A hand-worked switch drive needs its rear support, which also shuts off the busbar space behind it; ring and fused panels take 1,800 a year, in dusty, unheated rooms. Placed x/z from the Ø28 main shaft's axis, it meets the switch's Ø46 x 2 spigot, M10 inserts at ±70/22 and ±70/-42, M6 frame nuts at ±170/-188, ±170/0 and ±170/150, Ø20 bushes at 100/±116, Ø12 spring pivots at -100/±116, Ø12 buffer posts at 128.1/±49.7, a Ø12 trip shaft at 138/-186, a stop post at 137/-160, a Ø4 button stem at 143/-147 and 60 mm pillars at -145/148, -145/-185, 125/0 and 40/-185 to a front plate. A Ø18 gas stem passes at -100/-19, wires at -70/-175, in a grommet for a Ø25 hole and tied behind the plate at -42/-175, and Ø8 sliding pins at x 148, z 28 to -88; two springs push shaft from pivot with 1.9 kN each, 44 mm ahead of its rear face, and neighbours leave x ±187.5, z -209 to 172 under the terminal wall, but only 168.5 beyond x ±185, under the upper cover's sides.

Everything here lies in one plane, so the part is a flat plate: 4 mm mild steel, cut by laser and zinc plated. The shafts' places must agree with each other, so the seats are finished in one jig after cutting.

The front plate shares the springs' push. With the force 44 mm out and the plates 64 mm apart, this one takes about a third, 0.64 kN. On a Ø12 pivot in 4 mm that is 13 MPa.

A Ø46 recess, 2.2 mm deep, is milled in the rear face. It centres the drive on the switch's spigot, which the M10 bolts' clearance holes could not.

The pillars' and stop post's Ø8 holes are countersunk from behind. Their ends are riveted there and finish flush, so the plate can lie flat.

The outline, 374 mm wide and from z -205 to 171.5, nearly fills the opening and so closes the busbar space. Beyond x ±184 its upper corners stop at 168, clear of the upper cover's sides. In ring panels the trip parts' holes stay empty.

CAD program (build123d, mm):

```python
"""Back plate, drawn lying on its rear face. The origin is the main shaft's axis in that face; y is the brief's z, and z points at the operator."""

import math
from build123d import *

WIDTH = 375
HALF = WIDTH / 2
SEAM = 0.5  # a cover ends so far short of the panel's edge
AXIS_Z = 1190
END_PLAY = 0.2
CLEAR = {3: 3.4, 4: 4.5, 5: 5.5, 6: 6.6, 8: 9, 10: 11, 12: 13.5}
UPRIGHT_X = 170  # the line of holes in the uprights
SHELF_Z = 1362
SHELF_HALF = 184
WIRE_HOLE = 25
FASCIA_Z = (985, 1358)
COVER_Z = 1358.5
PORT_X, PORT_Z = 100, 116
EARTH, SWITCH = (PORT_X, PORT_Z), (PORT_X, -PORT_Z)
GAUGE = (-100, -19)
BUTTON = (143, -147)
FACE_BOLTS = [(u * 70, z) for u in (-1, 1) for z in (22, -42)]
GLAND_PILOT = (46, 2)  # it centres the drive's back plate on the shaft
STEM_D = 18
PLATE_T = 4
PILLARS = ((-145, 148), (-145, -185), (125, 0), (40, -185))
PLATE_SCREW_Z = (-188, 0, 150)
SPIGOT_D = 8
SPIGOT_HEAD = 10.5
PLATE_GROMMET = (-70, -175)
SMALL_BUSH = (16, 20, 26)
MAIN_COLLAR = 28
PIN_D = 12
THROW = 60
TAIL_R = 60
BUFFER_R = 72
BUFFER_AT = 67
OVERRUN = 3
ANCHOR_X = -100
GUIDE_SLOT = 8.3
BOLT_GUIDE_X = 148
BOLT_GUIDE_Z = (25, -25)
RELEASE = 12
DRIVER_HEEL = 292
STOP_R = 57.5
TRIP_PIVOT = (38, -70)
BUTTON_GUIDE = 4.1
TIE_SLOT, TIE_BRIDGE = 5, 6  # a cable tie goes round the bridge between two slots
BACK_TIE = (-42, PLATE_GROMMET[1])


def polar(r, angle, about=(0, 0)):
    return about[0] + r * math.cos(math.radians(angle)), about[1] + r * math.sin(math.radians(angle))


def heading(a, b):
    return math.degrees(math.atan2(b[1] - a[1], b[0] - a[0]))


def plus(a, b, times=1):
    return a[0] + times * b[0], a[1] + times * b[1]


def both_sides(x, others):
    return [(u * x, v) for u in (-1, 1) for v in others]


BUFFERS = [polar(BUFFER_R, -BUFFER_AT, EARTH), polar(BUFFER_R, BUFFER_AT, SWITCH)]
STOP_POST = polar(STOP_R, DRIVER_HEEL + RELEASE + math.degrees(math.asin(PIN_D / 2 / STOP_R)), SWITCH)
TAIL = polar(TAIL_R, THROW / 2, EARTH)
BOLT_STROKE = 2 * (TAIL[1] - PORT_Z)
TRIP = plus(SWITCH, TRIP_PIVOT)
BOLT_GUIDES = [(BOLT_GUIDE_X, z) for z in BOLT_GUIDE_Z]
ANCHORS = [(ANCHOR_X, PORT_Z), (ANCHOR_X, -PORT_Z)]
CUT = Mode.SUBTRACT
ON = (Align.CENTER, Align.CENTER, Align.MIN)


def level(z):
    """Sketch plane x, y; it extrudes upward."""
    return Plane.XY.offset(z)


def outline(points, mode=Mode.ADD):
    """A polygon in the open sketch; a third number rounds that corner."""
    corners = []
    for before, here, after in zip([points[-1], *points[:-1]], points, [*points[1:], points[0]]):
        at, r = Vector(*here[:2]), here[2] if len(here) > 2 else 0
        u, v = (Vector(*before[:2]) - at).normalized(), (Vector(*after[:2]) - at).normalized()
        half = math.acos(u.dot(v)) / 2 if r else 0
        corners.append((at + u * (r / math.tan(half)), at + (u + v).normalized() * (r / math.sin(half) - r), at + v * (r / math.tan(half))) if r else (at,))
    with BuildLine() as edge:
        for corner, following in zip(corners, [*corners[1:], corners[0]]):
            if len(corner) == 3:
                ThreePointArc(*corner)
            if (corner[-1] - following[0]).length > 1e-6:
                Line(corner[-1], following[0])
    make_face(edge.edges(), mode=mode)


def span(u, v, r=0, mode=Mode.ADD):
    """A rectangle between two pairs of edges."""
    outline([(u[0], v[0], r), (u[1], v[0], r), (u[1], v[1], r), (u[0], v[1], r)], mode)


def circles(points, d, mode=CUT):
    with Locations(*points):
        Circle(d / 2, mode=mode)


def slot(a, b, w, mode=CUT):
    with Locations(((a[0] + b[0]) / 2, (a[1] + b[1]) / 2)):
        SlotCenterToCenter(math.dist(a, b), w, rotation=heading(a, b), mode=mode)


def tie_slots(points, t, across):
    """Bridges for cable ties in a sheet t thick; across is the angle square to the wires."""
    with Locations(*[polar(u * (TIE_BRIDGE + t) / 2, across, point) for point in points for u in (-1, 1)]):
        Rectangle(t, TIE_SLOT, rotation=across, mode=CUT)


def drill(plane, points, d, depth, mode=CUT):
    with BuildSketch(plane) as spots:
        circles(points, d, Mode.ADD)
    extrude(spots.sketch, depth, mode=mode)


def bore(d, z):
    drill(level(z[0]), [(0, 0)], d, z[1] - z[0])


def spigot_holes(points):
    """Countersunk from behind."""
    drill(level(0), points, SPIGOT_D, PLATE_T)
    with Locations(*points):
        Cone(SPIGOT_HEAD / 2, SPIGOT_D / 2, (SPIGOT_HEAD - SPIGOT_D) / 2, align=ON, mode=CUT)


with BuildPart() as plate:
    with BuildSketch():
        span((SEAM - HALF, HALF - SEAM), (FASCIA_Z[0] - AXIS_Z, COVER_Z - SEAM - AXIS_Z), 2)
        span((-SHELF_HALF, SHELF_HALF), (0, SHELF_Z - SEAM - AXIS_Z), 1)  # it shuts the busbar space up to the terminal wall
        circles([(0, 0)], MAIN_COLLAR + 2)
        circles([EARTH, SWITCH], SMALL_BUSH[1])
        circles([*ANCHORS, *BUFFERS, TRIP], PIN_D)
        circles(FACE_BOLTS, CLEAR[10])
        circles(both_sides(UPRIGHT_X, PLATE_SCREW_Z), CLEAR[6])
        circles([GAUGE], STEM_D + 2)
        circles([BUTTON], BUTTON_GUIDE)
        circles([PLATE_GROMMET], WIRE_HOLE)
        tie_slots([BACK_TIE], PLATE_T, 90)
        slot(plus(BOLT_GUIDES[0], (0, OVERRUN)), plus(BOLT_GUIDES[1], (0, -BOLT_STROKE - OVERRUN)), GUIDE_SLOT)
    extrude(amount=PLATE_T)
    bore(GLAND_PILOT[0], (0, GLAND_PILOT[1] + END_PLAY))
    spigot_holes([*PILLARS, STOP_POST])

result = plate.part
```
